- Holds two fans that blow warm air out of a robot's back.
- It hangs under a steel plate, which has M4 threads at x = ±60, y = 116 (x from the robot's middle, y backward from its axis). Screws go in from below.
- Fans: 60 x 60 x 15, 35 g each, M4 holes 50 x 50 apart, screwed on from behind.
- Two round outlet fields in the back cover: x = ±35, radius 26, their middles 56 below the plate. The cover's inside is at y about 170 or more.
- Frame tubes leave 155 between them, as far back as y = 112.5.
- Load: the fans' weight and vibration, and shocks in transport.
- Needed: 200 a year.

The plate above is level and the fans stand upright, so the bracket is an L with one bend, laser cut from 2 mm steel and zinc plated.

The fans sit 35 to each side, in line with the outlets, which leaves 10 between them. That makes the bracket 136 wide, 9.5 clear of each tube. The upright wall's rear face is at y = 134. A fan's back then comes to 149, and some 20 mm remain to the cover for the air to spread over its holes. The fans' middles are 42 below the plate, a little above those of the outlets.

Each fan has an opening of 56, the same as its own throat. About 4.7 mm of steel remain between that opening and each screw hole. These holes are 5.4 for M4 clinch nuts, so a fan can be changed from behind with one key.

The foot is 27 deep with two 4.5 holes, and points forward, away from the fans.

The part in build123d (millimetres):

```python
"""Twin bracket. For the two fans. Drawn upside down: z = 0 is the underside of the plate that it hangs from, and z points down."""

import math
from build123d import *

THIN = 2
EDGE = 9  # from a screw to the edge of its flange
CLEAR = {3: 3.4, 4: 4.5, 5: 5.5, 6: 6.6, 8: 9}
NUT_HOLE = {3: 4.2, 4: 5.4, 5: 6.4}  # for self-clinching nuts
FAN = 60
FAN_PITCH = 50
FAN_X = 35
FAN_UP = 42
FAN_Y = 134
FAN_FOOT = (60, 116)
SIDES = (-1, 1)
CUT = Mode.SUBTRACT
BIG = 900


def pair(x, *rest):
    return [(side * x, *rest) for side in SIDES]


def four(width, length, x=0, y=0):
    return [(x + a * width / 2, y + b * length / 2) for a in SIDES for b in SIDES]


def drill(points, d, plane=Plane.XY, depth=None):
    """Drills to subtract: right through, or from the plane down to a depth."""
    with BuildPart() as drills:
        with BuildSketch(plane):
            with Locations(*points):
                Circle(d / 2)
        extrude(amount=-(depth or BIG), both=not depth)
    return drills.part


def strip(corners, t, plane, width):
    """Sheet of thickness t, bent at a radius of t along a middle line with these corners."""
    line = [Vector(c) for c in corners]
    ways = [(b - a).normalized() for a, b in zip(line, line[1:])]
    mitres = [(a + b).rotate(Axis.Z, 90) * (t / 2 / (1 + a.dot(b))) for a, b in zip([ways[0], *ways], [*ways, ways[-1]])]
    with BuildPart() as bent:
        with BuildSketch(plane) as profile:
            Polygon(*[p - m for p, m in zip(line, mitres)], *[p + m for p, m in zip(line, mitres)][::-1], align=None)
            for corner, mitre, a, b in zip(line[1:], mitres[1:], ways, ways[1:]):
                inward = mitre * math.copysign(1, a.cross(b).Z)
                fillet(profile.vertices().sort_by_distance(corner + inward)[0], t)
                fillet(profile.vertices().sort_by_distance(corner - inward)[0], 2 * t)
        extrude(amount=width / 2, both=True)
    return bent.part


FAN_HOLES = [p for at in pair(FAN_X, FAN_UP) for p in four(FAN_PITCH, FAN_PITCH, *at)]

wall = FAN_Y - THIN / 2
with BuildPart() as bracket:
    add(strip([(FAN_FOOT[1] - EDGE, THIN / 2), (wall, THIN / 2), (wall, FAN_UP + FAN / 2 + 2)], THIN, Plane.YZ, 2 * FAN_X + FAN + 6))
    add(drill(pair(*FAN_FOOT), CLEAR[4]), mode=CUT)
    add(drill(pair(FAN_X, FAN_UP), FAN - 4, Plane.XZ), mode=CUT)
    add(drill(FAN_HOLES, NUT_HOLE[4], Plane.XZ), mode=CUT)

result = bracket.part
```
